A server's drive tray is held shut by a lever, and this piece locks the lever's tip and lets it go when one finger slides it left by 3 mm at most (left and right are as seen from the tray's rear). It sits in a guide 21.5 mm wide in the tray's front, between two ledges 17.8 mm apart whose rear faces lie 8.5 mm behind the front plane, and must go in from the front and stay in. Behind the ledges the guide is 19.4 mm high. The lever's tip, 14 mm high, comes to rest 0.4 mm to the right of the guide with its front 3.4 mm behind the plane; closing must need no hand on this piece. A spring, 4.2 mm across and 13 mm long, pushes right from the guide's left wall with 2.5 N, its axis 4.5 mm behind the plane; it lies in a trough 7.4 mm high, reached only by a slot 1.8 mm high, with its rim 2.2 mm behind the plane. The rim ends 4.4 mm short of the guide's right wall, and a shelf 3.5 mm behind the plane follows it. It must be V-0 rated and last 500 changes; 200,000 a year.

The guide's 21.5 mm has to hold both the button and its stroke, so the button is 19 wide and moves 2.5. Its catch reaches 1.5 over the lever's tip, and a full stroke clears it by 1.0. The catch's front is a 24 degree ramp, so the closing lever pushes it aside.

Two legs run back from the pad, above and below the trough. Each has a barb 0.8 high that snaps behind a ledge. Going in, each leg bends about 0.6, once, over a short length; the first mouldings must show that it stands this. A blade 1.4 thick passes through the trough's slot and takes the spring's push, and its chamfer wipes the spring back as the button goes in.

It is moulded in PC-ABS V0, parted at the barbs so that no slide is needed. The thumb pad is 2 thick, with four slots for air and five ridges, 0.7 high, for grip.

CAD program (FreeCAD, mm):

```python
"""Release button.

The origin lies 31 mm behind the tray's front plane, 15 mm to the right of the guide and at its mid-height;
+y points out of the front, +x to the brief's right and +z up.
"""

import math

import FreeCAD as App
import Part
from FreeCAD import Vector

DRAFT = 1
BEZEL_D = 31
EDGE_R = 0.6
PIVOT_X = 41.5
FACE_T = 2
WALL = 1.7
PLAY = 0.2
FACE_BACK = BEZEL_D - FACE_T
BUTTON_XS, BUTTON_Z, BUTTON_REAR, BUTTON_WALL = (-34, -15), 8.7, 4, 1.3
BARB_Y = 22.5
BARB_H = 0.8
BARB_L = 3
GRIPS, GRIP_PITCH, GRIP_H, GRIP_Z, PAD_VENT, PAD_VENT_PITCH = 5, 3.5, 0.7, 4.2, (6.8, 2.4), (8.2, 11.4)
STROKE, CATCH, CATCH_Y, CATCH_Z, CATCH_RAMP = 2.5, 1.5, 27.7, 5.5, 1.2
SPRING_D = 4.2
SPRING_FITTED = 13
SPRING_Y = 26.5
GUIDE_XS = (BUTTON_XS[0] - STROKE, BUTTON_XS[1])
SEAT_X = GUIDE_XS[0]
BLADE_T = 1.4
TIP_X = BUTTON_XS[1] + 2 * PLAY - PIVOT_X


def prism(points, direction):
    """A closed outline, extruded along a vector."""
    return Part.Face(Part.makePolygon(points + points[:1])).extrude(direction)


def plate(outline, half):
    """An outline in x and y, extruded to both sides of z = 0."""
    return prism([Vector(x, y, -half) for x, y in outline], Vector(0, 0, 2 * half))


def block(xs, ys, height):
    """A block between two x and two y, centred on z = 0; its sides draw in from the first y to the second."""
    draw = abs(ys[1] - ys[0]) * math.tan(math.radians(DRAFT))
    sections = []
    for y, inset in ((ys[0], 0), (ys[1], draw)):
        x0, x1, z = xs[0] + inset, xs[1] - inset, height / 2 - inset
        corners = [Vector(x0, y, -z), Vector(x1, y, -z), Vector(x1, y, z), Vector(x0, y, z)]
        sections.append(Part.makePolygon(corners + corners[:1]))
    return Part.makeLoft(sections, True, True)


def button_hollow(xs, front):
    """The room between the button's legs."""
    return block(xs, (BUTTON_REAR, front), 2 * (BUTTON_Z - BUTTON_WALL))


def pad_vent(x, z):
    """A slot through the thumb pad, lying along x."""
    length, width = PAD_VENT
    r, c = width / 2, (length - width) / 2
    y = BEZEL_D
    edges = [
        Part.LineSegment(Vector(x - c, y, z - r), Vector(x + c, y, z - r)).toShape(),
        Part.Arc(Vector(x + c, y, z - r), Vector(x + c + r, y, z), Vector(x + c, y, z + r)).toShape(),
        Part.LineSegment(Vector(x + c, y, z + r), Vector(x - c, y, z + r)).toShape(),
        Part.Arc(Vector(x - c, y, z + r), Vector(x - c - r, y, z), Vector(x - c, y, z - r)).toShape(),
    ]
    return Part.Face(Part.Wire(edges)).extrude(Vector(0, -FACE_T, 0))


(left, right), middle = BUTTON_XS, sum(BUTTON_XS) / 2
catch_x, blade_x, blade_y = PIVOT_X + TIP_X + CATCH, SEAT_X + SPRING_FITTED, SPRING_Y - SPRING_D / 2
barb = [(BARB_Y - BARB_L, BUTTON_Z - PLAY), (BARB_Y - 0.5, BUTTON_Z + BARB_H), (BARB_Y, BUTTON_Z + BARB_H), (BARB_Y, BUTTON_Z - PLAY)]
blade = [(blade_x, FACE_BACK), (blade_x, blade_y + 0.8), (blade_x + 0.8, blade_y), (blade_x + 3, blade_y), (right - WALL, CATCH_Y), (right - WALL, FACE_BACK)]

# two legs with their barbs, and the vented thumb pad with its grip ridges
button = (
    block(BUTTON_XS, (BARB_Y, BUTTON_REAR), 2 * BUTTON_Z)
    .fuse(block(BUTTON_XS, (BARB_Y, BEZEL_D), 2 * BUTTON_Z))
    .cut(button_hollow((left - 2, right + 2), FACE_BACK))
)
barbs = prism([Vector(left + EDGE_R, y, z) for y, z in barb], Vector(right - left - 2 * EDGE_R, 0, 0))
button = button.fuse(barbs).fuse(barbs.mirror(Vector(0, 0, 0), Vector(0, 0, 1)))
pad = Part.makeBox(right - left, FACE_T, 2 * CATCH_Z, Vector(left, FACE_BACK, -CATCH_Z))
button = button.fuse(pad).removeSplitter()
for i in (-0.5, 0.5):
    for j in (-0.5, 0.5):
        button = button.cut(pad_vent(middle + i * PAD_VENT_PITCH[0], j * PAD_VENT_PITCH[1]))
for x in (middle + (i - (GRIPS - 1) / 2) * GRIP_PITCH for i in range(GRIPS)):
    grip = plate(
        [(x - 1, BEZEL_D), (x + 1, BEZEL_D), (x + 0.5, BEZEL_D + GRIP_H), (x - 0.5, BEZEL_D + GRIP_H)],
        GRIP_Z,
    )
    button = button.fuse(grip)

# the catch has a ramp, by which the closing lever pushes it aside; the blade's chamfer wipes the spring back as the button goes in
catch = plate(
    [(right - WALL, CATCH_Y), (catch_x, CATCH_Y), (catch_x, CATCH_Y + 0.6), (catch_x - CATCH_RAMP, BEZEL_D),
     (right - WALL, BEZEL_D)],
    CATCH_Z,
)
button = button.fuse(catch).fuse(plate(blade, BLADE_T / 2)).removeSplitter()

result = button
Part.show(result)
```
